A cover over a small toothed belt needs a dust seal against the cast arm that it sits on. Measure from the motor's axis, with x toward the driven axis at 105. The rim is a dog-bone: radius 35 round the motor, 40 round the driven axis, hollow flanks of radius 140. The cover's edge is 2.5 wide and follows that outline.

Seven M3 screws hold it, at (−31, 0), (9, ±29.5), (46, ±25.5) and (102.1, ±33.4). Round the driven axis a 73 mm cap lies flush in a 74 mm recess, so the flat rim there is only 3 mm wide. Indoors, 5 to 35 °C. The cover comes off whenever the belt is tensioned. We build 100 arms a year, with one of these in each.

A full sheet couldn't get past the pulleys and the belt, which runs 10 mm out from the rim's face, so this is a narrow band that follows the rim. It is cut 3.3 mm wide. The cover's edge is 2.5, so about 1 mm is left inside for misplacement. At the driven end the rim is only 3 mm wide, so the band's inner edge, at radius 36.5, stands 0.5 over the gap round the cap.

The outer edge stays 0.2 inside the rim, so that no rubber shows when it is squeezed. At each screw the band widens to an 8 mm eye with a 3.4 mm hole. The seven screws then locate a floppy piece that couldn't hold its own shape, except round the driven end. There the band runs 190°, about 127 mm, from one screw to the next, and can sag off the 3 mm rim while the cover goes on. Glue that stretch to the cover's edge with a thin line of cyanoacrylate before the cover is fitted; it then comes off and goes back with the cover.

It is 0.5 mm thick, because both faces are flat and a thicker sheet would only let the cover's edge sink unevenly between screws. A laser cuts it from NBR sheet; 100 a year don't pay for a cutting die.

The part in CadQuery (millimetres):

```python
"""Belt gasket."""

import math
import cadquery as cq

CLEAR = {3: 3.4, 4: 4.5, 5: 5.5, 6: 6.6, 8: 9, 10: 11}
NOTCH_D = 7
BELT_CENTRES = 105
CHEEK_MOTOR_R = 35
CHEEK_WRIST_R = 40
CHEEK_FLANK_R = 140
BELT_GASKET_T, BELT_GASKET_W = 0.5, 3.5


def polar(r, degrees):
    return r * math.cos(math.radians(degrees)), r * math.sin(math.radians(degrees))


def dog_bone_flank(r0, r1, length, flank_r):
    """Centre of the hollow flank that touches both round ends."""
    a, b = r0 + flank_r, r1 + flank_r
    x = (a * a - b * b + length * length) / (2 * length)
    return x, math.sqrt(a * a - x * x)


CAP_COVER_SPOTS = [polar(33.5, side * 95) for side in (-1, 1)]
CHEEK_COVER_SPOTS = [(-31, 0), (9, 29.5), (9, -29.5), (46, 25.5), (46, -25.5)]  # from the motor's axis


def dog_bone(r0, r1, length, flank_r, inset=0):
    """Two round ends joined by hollow flanks."""
    x, y = dog_bone_flank(r0, r1, length, flank_r)
    k0, k1 = (r0 - inset) / (r0 + flank_r), (r1 - inset) / (r1 + flank_r)
    ax, ay = x * k0, y * k0
    bx, by = length + (x - length) * k1, y * k1
    waist = y - flank_r - inset
    return (
        cq.Workplane("XY")
        .moveTo(ax, ay)
        .threePointArc((inset - r0, 0), (ax, -ay))
        .threePointArc((x, -waist), (bx, -by))
        .threePointArc((length + r1 - inset, 0), (bx, by))
        .threePointArc((x, waist), (ax, ay))
        .close()
    )


CHEEK_BONE = (CHEEK_MOTOR_R, CHEEK_WRIST_R, BELT_CENTRES, CHEEK_FLANK_R)
BELT_COVER_SPOTS = CHEEK_COVER_SPOTS + [(BELT_CENTRES + x, y) for x, y in CAP_COVER_SPOTS]

spots = cq.Workplane("XY").pushPoints(BELT_COVER_SPOTS)

gasket = (
    dog_bone(*CHEEK_BONE)
    .extrude(BELT_GASKET_T)
    .cut(dog_bone(*CHEEK_BONE, BELT_GASKET_W).extrude(BELT_GASKET_T))
    .union(spots.circle((NOTCH_D + 1) / 2).extrude(BELT_GASKET_T))
    .intersect(dog_bone(*CHEEK_BONE, 0.2).extrude(BELT_GASKET_T))
    .cut(
        cq.Workplane("XY")
        .pushPoints(BELT_COVER_SPOTS)
        .circle(CLEAR[3] / 2)
        .extrude(BELT_GASKET_T)
    )
)

result = gasket
```
